When a roller bearing is handled, its inner ring and rollers, about 0.32 kg together, must not slide out of the open side of the outer ring. This part stops them from a groove 72 mm across and 1.3 mm wide, which starts 1.4 mm from the outer ring's open face, and it has to get there through a 70.65 mm bore. Fourteen rollers stand on a 57.8 mm circle with their ends 3.5 mm from the same face; each end is flat over a diameter of 11.3 mm. In service the rollers come up to 0.7 mm nearer and must not touch it, so it carries only the knocks of handling. It lives in gear oil at up to 100 °C, and 50,000 are needed a year.

A split ring that springs outward needs no fastener and can pass the smaller bore. Hard flat spring wire, 2.3 × 1.2 mm, is coiled on edge, cut and deburred, which wastes far less steel than stamping a thin ring from sheet. It is drawn as fitted, 72 mm outside; the wire is coiled somewhat larger so that it presses into the groove.

The 1.2 mm thickness leaves 0.1 mm of play in the groove. Against the groove's inner wall, the ring is 0.8 mm from the roller ends, which leaves 0.1 mm when they have come 0.7 mm nearer. The 2.3 mm depth puts 0.7 mm in the groove and 1.6 mm in front of the rollers, of which 0.9 mm meets their flat ends.

The gap is 9°, or 5.5 mm. Closing to 70.65 mm uses 4.2 mm of it. A roller's flat end spans 11° at the ring's inner edge, so a roller that stops at the gap still meets the ring on at least one side.

The part in OpenSCAD (millimetres):

```openscad
// Retaining ring. Its face at z = 0 sits 1.4 mm in from the outer ring's open face; +z points to the rollers.

$fn = 360;

WIRE_W = 2.3;
WIRE_T = 1.2;
GROOVE_D = 72;
RING_GAP = 9; // degrees as fitted; lets it close to pass the raceway, and a roller's end bridges it
RING_R = (GROOVE_D - WIRE_W) / 2;

module ring() {
    rotate_extrude(angle = 360 - RING_GAP)
        translate([RING_R, WIRE_T / 2])
            square([WIRE_W, WIRE_T], center = true);
}

ring();
```
